A robot's torso has a thin formed front cover and a separate back cover, both hung on a steel mast, 40 mm wide and 20 mm deep, that leans back 7°. This rib joins them near the top. Datum: the axis of the M5 threads in the mast's two sides, at half its depth. At that height the front's inside lies 62 mm ahead, leans back 12.5° and is crowned to a radius of about 290 mm, with sides that turn back at 45°; the torso is 180 mm wide. The back's inside lies 20 mm behind, with 3.5 mm thread-forming screws at x ±33, 5 mm below the datum. The rib also carries an amplifier board, 40 × 26 mm, with two holes 33 mm apart for 2.9 mm thread-forming screws. Cable bundles rise 49 mm either side of the middle, 11 mm ahead of the datum, and stay in place when the front is pulled off forward with the rib in it. A palm on the back cover's stop button can put 50 N on each screw. 150 a year.

The rib must match a crowned, leaning surface and carry bosses in three directions. Sintered PA12 gives this without a tool.

Its base is a level plate 2.8 mm thick. Along the front runs an 18 mm high flange, shaped to the cover's inside with a 0.1 mm bond line; the height gives the adhesive its area, since formed sheet can't hold screws.

The front leaves forward while mast and cables stay, so everything they pass is open to the rear: a 40.25 mm slot for the mast and two 14 mm notches for the cables. Two lugs, about 4 mm thick, grip the mast's sides and take the M5 screws.

For the back cover, two 8 mm bosses stand on short webs. Their centres lie only 9 mm outside the lugs, which keeps the palm's load from bending the plate far. Two 7 mm posts lift the amplifier 4 mm off the plate.

The model, in FreeCAD:

```python
"""Upper rib.

The origin lies on the floor under the robot; x runs across, y to the rear, z up. The datum, the axis of the mast's M5 threads, lies at y = 151.4, z = 642.
"""

import FreeCAD as App
import Part
from FreeCAD import Vector
import math

RIGHT = Vector(1, 0, 0)
DOWN = Vector(0, 0, -1)


def pairs(*points):
    """Each point on the left and on the right of the middle plane."""
    return [(side * p[0], *p[1:]) for p in points for side in (-1, 1)]


def level(points, z):
    return [Vector(x, y, z) for x, y in points]


WALL, SEAM, GLUE, FIT = 2.5, 0.4, 0.1, 0.25  # covers: wall, gap at a seam, bond line, room round a unit in a printed seat
CLEAR = {2: 2.4, 2.5: 2.9, 3: 3.4, 4: 4.5, 5: 5.5, 6: 6.6, 2.2: 2.6, 2.9: 3.4, 3.5: 4}  # clearance holes
PILOT = {2.2: 1.7, 2.9: 2.3, 3.5: 2.8}  # pilot holes of thread-forming screws
POST_Y = 138
POST_D = 30
POST_FRONT = POST_Y - POST_D / 2
BRIDGE_T = 4
TORSO_Y, TORSO_Z, BLADE_R, BLADE_LEAN = 38, 199, 2040, 19.2
CROWN_R, CREASE_LOW, CREASE_TOP = 290, 92, 66
HIP_X = 124
HIP_Z = 246
TOP_X = 69
TOP_Z = 884
BACK_TOP, BACK_X0, BACK_X1, BACK_Y0, BACK_Y1, BACK_R = 800, 76, 35, POST_Y + POST_D / 2 + WALL, 192, 9
BACK_SCREWS = [(32, 272), (36, 458), (33, 637), (13, 790)]  # x, z
RIBS = (450, 629)
RIB_T = 3
RIB_H = 18
RIB_NOTCH = 14
AMPLIFIER = (40, 26, 9)
AMPLIFIER_AT = (0, 115)
MAST_Z = 296
MAST_LEAN = 7
MAST_W = 40
MAST_D = 20


def bosses(spots, way, d, length):
    return [Part.makeCylinder(d / 2, length, p, way) for p in spots]


def block(x0, x1, y0, y1, z0, z1):
    return Part.makeBox(x1 - x0, y1 - y0, z1 - z0, Vector(x0, y0, z0))


def station(lean):
    """The plane square to the front's middle line where it leans back by that angle: x across, y inward."""
    a = math.radians(lean)
    y = TORSO_Y + BLADE_R * (1 - math.cos(a))
    z = TORSO_Z + BLADE_R * math.sin(a)
    return App.Placement(Vector(0, y, z), App.Rotation(RIGHT, -lean))


def lean_at(z):
    return math.degrees(math.asin((z - TORSO_Z) / BLADE_R))


def half_width(z):
    return HIP_X + (TOP_X - HIP_X) * (min(z, TOP_Z) - HIP_Z) / (TOP_Z - HIP_Z)


def crease(lean):
    """Half the width of the crowned facet."""
    return CREASE_LOW + (CREASE_TOP - CREASE_LOW) * min(lean / BLADE_LEAN, 1)


def chamfer_depth(lean, x, inset):
    """How far inward the 45 degree side facet lies at x."""
    c = crease(lean)
    return CROWN_R - math.sqrt(CROWN_R ** 2 - c ** 2) + x - c + inset * math.sqrt(2)


def front_line(lean, inset):
    """Points of the side facet, crown and side facet, from left to right; the facets run on past the trimmed edge."""
    place = station(lean)
    end = half_width(place.Base.z) + 14
    c = chamfer_depth(lean, 0, inset) - CROWN_R
    x = (-c - math.sqrt(2 * (CROWN_R - inset) ** 2 - c ** 2)) / 2
    knee, tip = chamfer_depth(lean, x, inset), chamfer_depth(lean, end, inset)
    points = [(-end, tip), (-x, knee), (0, inset), (x, knee), (end, tip)]
    return [place.multVec(Vector(u, v, 0)) for u, v in points]


def facets(a, b, c, d, e):
    """A line, an arc through c and a line."""
    return [Part.makeLine(a, b), Part.Arc(b, c, d).toShape(), Part.makeLine(d, e)]


def front_skin(outer, inner):
    """The front between two depths under its face, untrimmed; with outer None, all that lies before the inner one."""
    def section(lean):
        under = front_line(lean, inner)
        a, b = under[0], under[-1]
        if outer is not None:
            over = front_line(lean, outer)[::-1]
            edges = facets(*over)
        else:
            place = station(lean)
            over = [place.multVec(Vector(p.x, -90, 0)) for p in (b, a)]
            edges = [Part.makeLine(*over)]
        return Part.Wire([*facets(*under), Part.makeLine(b, over[0]), *edges, Part.makeLine(over[-1], a)])

    return Part.makeLoft([section(-1 + (BLADE_LEAN + 1) * k / 6) for k in range(7)], True, False, False, 8)


def back_y(z):
    return BACK_Y0 + (BACK_Y1 - BACK_Y0) * (max(z - HIP_Z, 0) / (BACK_TOP - HIP_Z)) ** 2


def back_place(x, z, inset=0.0):
    """A point on the back's middle facet, and the way out of it."""
    out = Vector(0, 1, back_y(z - 0.5) - back_y(z + 0.5)).normalize()
    return Vector(x, back_y(z), z) - out * inset, out


def back_line(z, inset):
    """Side facet, flat and side facet of the back at that height; its inside starts a seam behind the front's edge."""
    lean = lean_at(z)
    for _ in range(3):
        r = BLADE_R - chamfer_depth(lean, half_width(z), WALL)
        lean = math.degrees(math.asin((z - TORSO_Z) / r))
    edge = Vector(half_width(z), TORSO_Y + BLADE_R - r * math.cos(math.radians(lean)) + 2 * SEAM, z)
    knee = Vector(BACK_X0 + (BACK_X1 - BACK_X0) * (z - HIP_Z) / (BACK_TOP - HIP_Z), back_y(z) - WALL, z)
    way = (edge - knee).normalize()
    shift = Vector(-way.y, way.x, 0) * (WALL - inset)
    tip = edge + way * 10 + shift
    knee = knee + shift + way * ((WALL - inset - shift.y) / way.y)

    # rounded knees
    radius = BACK_R - inset
    t = radius * math.tan(math.acos(way.x) / 2)
    start = knee + way * t
    stop = knee - Vector(t, 0, 0)
    centre = stop - Vector(0, radius, 0)
    middle = centre + (knee - centre).normalize() * radius
    right = [tip, start, middle, stop]
    left = [Vector(-p.x, p.y, p.z) for p in reversed(right)]
    edges = [
        Part.makeLine(tip, start),
        Part.Arc(start, middle, stop).toShape(),
        Part.makeLine(stop, left[0]),
        Part.Arc(left[0], left[1], left[2]).toShape(),
        Part.makeLine(left[2], left[3]),
    ]
    return edges, tip, left[3]


def back_body(inset, z0=HIP_Z - 6, z1=BACK_TOP + 6):
    """All that lies before the back's face, less an inset."""
    sections = []
    for k in range(7):
        edges, a, b = back_line(z0 + (z1 - z0) * k / 6, inset)
        reach = Vector(0, 70 + inset, 0)
        sections.append(Part.Wire([*edges, *Part.makePolygon([b, b - reach, a - reach, a]).Edges]))
    return Part.makeLoft(sections, True, False, False, 8)


def around(points, x, y):
    """A hole pattern set down at a place."""
    return [(x + u, y + v) for u, v in points]


MAST_UP = Vector(0, math.sin(math.radians(MAST_LEAN)), math.cos(math.radians(MAST_LEAN)))
BRIDGE_KNEE = Vector(0, POST_FRONT - BRIDGE_T / 2, MAST_Z)
MAST = App.Placement(
    BRIDGE_KNEE + MAST_UP * 4 - MAST_UP.cross(RIGHT) * ((BRIDGE_T + MAST_D) / 2),
    App.Rotation(RIGHT, -MAST_LEAN),
)  # z along the mast, y to the rear


def on_mast(x, y, along):
    return MAST.multVec(Vector(x, y, along))


def along_mast(z):
    return (z - MAST.Base.z) / MAST_UP.z


RIB_BOLTS = [along_mast(z + 13) for z in RIBS]


def former(z):
    """A plate across the torso with a flange that is bonded to the front."""
    half = half_width(z + RIB_H) - 5
    flange = block(-half, half, 0, 250, z, z + RIB_H).common(front_skin(WALL + GLUE, 2 * WALL + GLUE))
    plate = block(-half - 1, half + 1, 20, 250, z + 0.2, z + RIB_T)
    plate = plate.common(back_body(WALL + SEAM))
    plate = plate.cut(front_skin(None, WALL + 1.5))
    return plate.fuse(flange).removeSplitter()


LUG_T = 4


def rib_way(z):
    """Where the harness passes a rib, on the right: in a notch that is open to the rear."""
    return 49, on_mast(0, 0, along_mast(z)).y - 9


def rib(index):
    z, bolt = RIBS[index], RIB_BOLTS[index]
    p = former(z)

    w, d = MAST_W + 2 * LUG_T, MAST_D - 2
    lugs = block(-w / 2, w / 2, -d / 2, d / 2, bolt - 2 - 19 / 2, bolt - 2 + 19 / 2)
    p = p.fuse(lugs.transformed(MAST.toMatrix()))
    w, front = MAST_W + FIT, -MAST_D / 2 - 0.5
    room = block(-w / 2, w / 2, front, front + 60, bolt - 30, bolt + 30)
    p = p.cut(room.transformed(MAST.toMatrix()))
    p = p.cut(bosses([on_mast(-MAST_W, 0, bolt)], RIGHT, CLEAR[5], 2 * MAST_W)[0])

    for x, y in pairs(rib_way(z)):
        notch = block(x - RIB_NOTCH / 2, x + RIB_NOTCH / 2, y, y + 60, z, z + RIB_T)
        notch = notch.fuse(Part.makeCylinder(RIB_NOTCH / 2, RIB_T, Vector(x, y, z))).removeSplitter()
        p = p.cut(notch)

    for x, height in pairs(BACK_SCREWS[index + 1]):
        at, out = back_place(x, height, WALL)
        boss = bosses([at], -out, 8, 12)[0]
        foot = block(x - 2, x + 2, at.y - 11, at.y - 2, z + 1, height - 2)
        p = p.fuse(boss).fuse(foot)
        p = p.cut(bosses([at], -out, PILOT[3.5], 12)[0])
    return p.removeSplitter()


AMPLIFIER_Z = RIBS[1] + RIB_T + 4
AMPLIFIER_SCREWS = around(pairs((AMPLIFIER[0] / 2 - 3.5, 0)), *AMPLIFIER_AT)

p = rib(1)
for boss in bosses(level(AMPLIFIER_SCREWS, AMPLIFIER_Z), DOWN, 7, 5):
    p = p.fuse(boss)
for hole in bosses(level(AMPLIFIER_SCREWS, AMPLIFIER_Z), DOWN, PILOT[2.9], 10):
    p = p.cut(hole)

result = p.removeSplitter()
Part.show(result)
```
